An electric valve rides on the end of a damper's rod, in oil. This part holds its magnet and joins it to the rod. Heights are from the rod's shoulder.

- Rod: a cone from 14 to 12 mm over the first 3 mm, then M12 x 1 to 14. Tightened to 25 Nm.
- A wire plug, 8 mm wide, stands 4 mm above the rod's end. Its wires run out sideways to coil pins 9 mm from the axis.
- Magnet pole: a disc 25 mm across and 3 mm thick that mustn't turn. Its centre core has 110 mm² of steel.
- On the disc: a coil 25.5 mm across and 16.4 mm high, then an O-ring of 2 mm cord as a cushion.
- Valve body: screws in above with M27 x 1, 9 mm long, and closes the magnetic circuit through this part.
- Cylinder bore 34 mm; at least 180 mm² must stay open for oil.
- Pull: 3,700 N. Yearly: 800.

Because the magnet's flux returns through this wall, I use low-carbon free-cutting steel, turned from bar. At 30 mm outside and 26 mm inside the wall has 176 mm² of steel, and 134 over the thread, against the core's 110, so it isn't the bottleneck. Outside it, 201 mm² stays open for oil.

The lower 14 mm is solid round the M12 thread and seats on the rod's cone. Above it a recess 21 mm wide and 4 mm high gives the wires room. The pole rests on the ledge round that recess, in a short 25 mm bore that grips it by a light press. The bore opens to 26 mm beyond, so the pole is pressed only over its last few millimetres.

A length of 48 mm leaves the cushion 1.6 mm, a fifth of squeeze. The wall over the M27 thread is 1.5 mm and sees 28 MPa from the pull. Two 4.2 mm holes in the side take a pin spanner.

The part in FreeCAD (millimetres):

```python
"""Valve housing."""

import FreeCAD as App
import Part
from FreeCAD import Vector

EDGE = 0.5  # chamfer on turned edges
PLAY = 0.05  # running and slip fits, off the shaft
CHROME = 0.03  # hard chrome, on the diameter
FINE = 1  # pitch of the damper's threads, all put in with thread locker
RELIEF_W = 2
ROD_D = 14
ROD_TOP_D, ROD_TOP_L, ROD_CONE = 12, 14, 3  # the cone leads the seals on, and then seats the valve housing, at 25 Nm
CUP_D, CUP_L, CUP_THREAD, CUP_THREAD_L, LEAD_ROOM_D, LEAD_ROOM_H = 30, 48, 27, 9, 21, 4
CUP_BORE = CUP_THREAD - FINE
HOOK_D, HOOK_DEPTH, HOOK_Z = 4.2, 4, 8  # for the 4 mm pin of a DIN 1810 B spanner
POLE_RIM = 25
POLE_T = 3


def turned(*corners):
    """A solid turned about Z, from the (diameter, height) corners of its half section."""
    points = [Vector(d / 2, 0, z) for d, z in corners]
    face = Part.Face(Part.makePolygon(points + points[:1]))
    return face.revolve(Vector(0, 0, 0), Vector(0, 0, 1), 360)


def drilled(d, depth, r, z):
    """What a 118 degree drill takes out along X, from r inward at height z."""
    points = [
        Vector(r, 0, z),
        Vector(r, 0, z + d / 2),
        Vector(r - depth, 0, z + d / 2),
        Vector(r - depth - 0.3 * d, 0, z),
    ]
    face = Part.Face(Part.makePolygon(points + points[:1]))
    return face.revolve(Vector(r, 0, z), Vector(1, 0, 0), 360)


floor = ROD_TOP_L + LEAD_ROOM_H
pole_top = floor + POLE_T - EDGE
relief = CUP_L - CUP_THREAD_L - RELIEF_W
cup = turned(
    (ROD_D - PLAY - CHROME, 0),
    (CUP_D - 2 * EDGE, 0),
    (CUP_D, EDGE),
    (CUP_D, CUP_L),
    (CUP_THREAD, CUP_L),
    (CUP_THREAD, relief),
    (CUP_BORE, relief),
    (CUP_BORE, pole_top),
    (POLE_RIM, pole_top),
    (POLE_RIM, floor),
    (LEAD_ROOM_D, floor),
    (LEAD_ROOM_D, ROD_TOP_L),
    (ROD_TOP_D, ROD_TOP_L),
    (ROD_TOP_D, ROD_CONE),
)
hook = drilled(HOOK_D, HOOK_DEPTH, CUP_D / 2, HOOK_Z)
cup = cup.cut(hook).cut(hook.rotated(Vector(0, 0, 0), Vector(0, 0, 1), 180))

result = cup
Part.show(result)
```
